We need a cam that limits the steering of a wheel module. It hangs under a fixed steel ring and faces rearward. A plate turns 5 mm below the ring's underside and carries, at its front when straight ahead:

- two limit switches, 20° either side of the middle. Their rollers reach in to 104.5 mm from the steering axis and can be pushed back 3 mm. Each must be pressed by at least 1.5 mm at 120° of steering, but never to its end.
- a stop block, 8° either side of the middle, from 95.5 to 109 mm radius and as high as the ring's underside. Its corners are rounded, which leaves its ends flat from 97.3 to 105.5 mm. It must be hit at 128°, with up to 190 Nm.

The ring's underside is flat from 141 to 190 mm diameter and has M8 holes every 45° on a 168 mm circle, one of them at the middle of the rear. Pinion hubs pass at 112 mm radius and beyond. Yearly need: 400.

The angles follow from the two events. The ends must lie 180 − 128 − 8 = 44° from the middle, and the full cam radius must begin at 180 − 120 − 20 = 40°. That leaves a 4° ramp at each end.

The ramp starts at 104 mm radius, just inside the free roller, so the roller meets a slope and not a corner. It rises to 106.5 mm, which presses the switch 2 of its 3 mm and stays clear of the pinion hubs.

The end faces are radial and meet the block flat, over 6.7 × 3.42 mm. 190 Nm at 0.1 m is 1.9 kN, or 83 MPa, which S355 takes easily.

A flat profile like this is laser cut from 3.42 mm sheet and zinc plated. It leaves 1.6 mm above the turning plate, so the four M4 screws are countersunk flush. They sit on a 176 mm circle, between the ring's M8 holes.

The part in OpenSCAD (millimetres):

```openscad
/*
Striker. Its ramps press the limit switches at 120 degrees; its square ends meet the stop block at 128.
Origin: on the steering axis, at the height of the lower face; the upper face lies on the ring, and +Y points rearward.
*/

$fn = 96;
eps = 0.01;

CLEAR = 4.5;  // ISO 273, M4
SUNK_HEAD = 2.24;  // ISO 10642, times d

// 10 gauge; radii: inside, at the ends, cam
STRIKER_T = 3.42;
STRIKER_R = [76, 104, 106.5];
STRIKER_HALF = 44;
STRIKER_RAMP = 4;
STRIKER_SCREWS = [58, 78, 102, 122];  // angles on the screw circle
STRIKER_SCREW_CIRCLE = 176;

function polar(r, angle) = r * [cos(angle), sin(angle)];

// Points along an arc, one step per degree or finer.
function arc(r, from, to) =
    let (n = ceil(abs(to - from)))
    [for (i = [0:n]) polar(r, from + (to - from) * i / n)];

// A through hole, countersunk at 90 degrees from the lower face.
module countersunk(m, depth) {
    lead = (m * SUNK_HEAD - CLEAR) / 2;
    translate([0, 0, -eps]) {
        cylinder(d = CLEAR, h = depth + 2 * eps);
        cylinder(r1 = CLEAR / 2 + lead + eps, r2 = CLEAR / 2, h = lead + eps);
    }
}

module striker_outline() {
    inside = STRIKER_R[0];
    end = STRIKER_R[1];
    cam = STRIKER_R[2];
    a = 90 - STRIKER_HALF;
    b = 90 + STRIKER_HALF;
    full = STRIKER_HALF - STRIKER_RAMP;
    polygon(concat(
        [polar(end, a)],
        arc(inside, a, b),
        [polar(end, b)],
        arc(cam, 90 + full, 90 - full)
    ));
}

difference() {
    linear_extrude(STRIKER_T) striker_outline();
    for (angle = STRIKER_SCREWS)
        translate(polar(STRIKER_SCREW_CIRCLE / 2, angle))
            countersunk(4, STRIKER_T);
}
```
